Background: a drone's outrunner motor has a turning bell on top, which carries the propeller. The shaft joins the bell to two bearings in the fixed part. Heights count from the motor's mounting face, upward.
- Bearings 698 (8 x 19 x 6 mm) at -2 to 4 and at 17 to 23 mm; their inner rings are pressed on from below.
- The bell has an 8 H7 bore from 23 to 32 mm, and must sit on the shaft for good.
- The propeller's yoke lies on the bell at 32 mm. Its 10 mm bore, 3 mm deep, is to be centred by the shaft.
- Thrust pulls the bell up with up to 55 N at 5,500 rpm. The lower bearing has to take it. Torque goes from bell to yoke directly.
- Free room below reaches to -8 mm.
- Outdoors, unsealed; 480 a year.

With no seal, the shaft must not rust, so I turn it from 12 mm bar of 303 stainless. Its head of 9.95 mm rests on the bell and stands 2.5 mm up into the yoke's bore to centre it. A 10 mm bar would leave only 0.025 mm a side over the head, too little to turn it true.

Two fits share one nominal size. The bell's seat is 8.04 mm, a press of 0.025 to 0.04 mm in the H7 bore. The bearings' journal is 8.005 mm, a light press. A short taper between 23.5 and 24 mm parts them, so no bearing is ever forced over the larger seat. Both are ground, as they decide how true the propeller runs. In a plain corner under the head, the grinding wheel would leave a radius, which would keep the head off the bell. So the wheel runs out into a relief groove from 31 to 32 mm, 7.6 mm in diameter; 7 mm of the press remain.

A groove of 6 mm takes an E-clip under the lower bearing, which passes the thrust on. There the stress is 55 / 28 = 2 MPa. The shaft ends 2 mm below the clip's groove, with a chamfer that leads the bearings on.

The part in build123d (millimetres):

```python
"""Motor shaft."""

from build123d import *

MOTOR_H = 32
SPIGOT_H = 2
SHAFT_D = 8
CARRIER_TOP = 23
JOURNAL_D = SHAFT_D + 0.005
BELL_SEAT = SHAFT_D + 0.04
PILOT_D, PILOT_H, CLIP_T, END_PLAY = 10, 2.5, 0.7, 0.2
RELIEF_D, RELIEF_W = 7.6, 1  # groove under the head, where the grinding wheel runs out


def outline(corners, plane=Plane.XY):
    """A closed outline through corners (x, y) or (x, y, radius)."""
    with BuildSketch(plane) as sketch:
        with BuildLine():
            Polyline(*(c[:2] for c in corners), close=True)
        make_face()
        for c in corners:
            if len(c) > 2:
                fillet(sketch.vertices().sort_by_distance((c[0], c[1], 0))[0], c[2])
    return sketch.sketch


def half_section(corners):
    """The half section of a round piece, from corners (diameter, z)."""
    return outline([(c[0] / 2, *c[1:]) for c in corners], Plane.XZ)


CLIP_Z = -SPIGOT_H - END_PLAY - CLIP_T
SHAFT = [(0, MOTOR_H + PILOT_H), (PILOT_D - 0.8, MOTOR_H + PILOT_H), (PILOT_D - 0.05, MOTOR_H + PILOT_H - 0.4), (PILOT_D - 0.05, MOTOR_H), (RELIEF_D, MOTOR_H),
         (RELIEF_D, MOTOR_H - RELIEF_W), (BELL_SEAT, MOTOR_H - RELIEF_W),
         (BELL_SEAT, CARRIER_TOP + 1), (JOURNAL_D, CARRIER_TOP + 0.5), (JOURNAL_D, CLIP_Z + 0.75), (6, CLIP_Z + 0.75), (6, CLIP_Z), (JOURNAL_D, CLIP_Z),
         (JOURNAL_D, CLIP_Z - 1.5), (SHAFT_D - 1, CLIP_Z - 2), (0, CLIP_Z - 2)]  # groove for DIN 6799 6

with BuildPart() as shaft:
    revolve(half_section(SHAFT), Axis.Z)

result = shaft.part
```
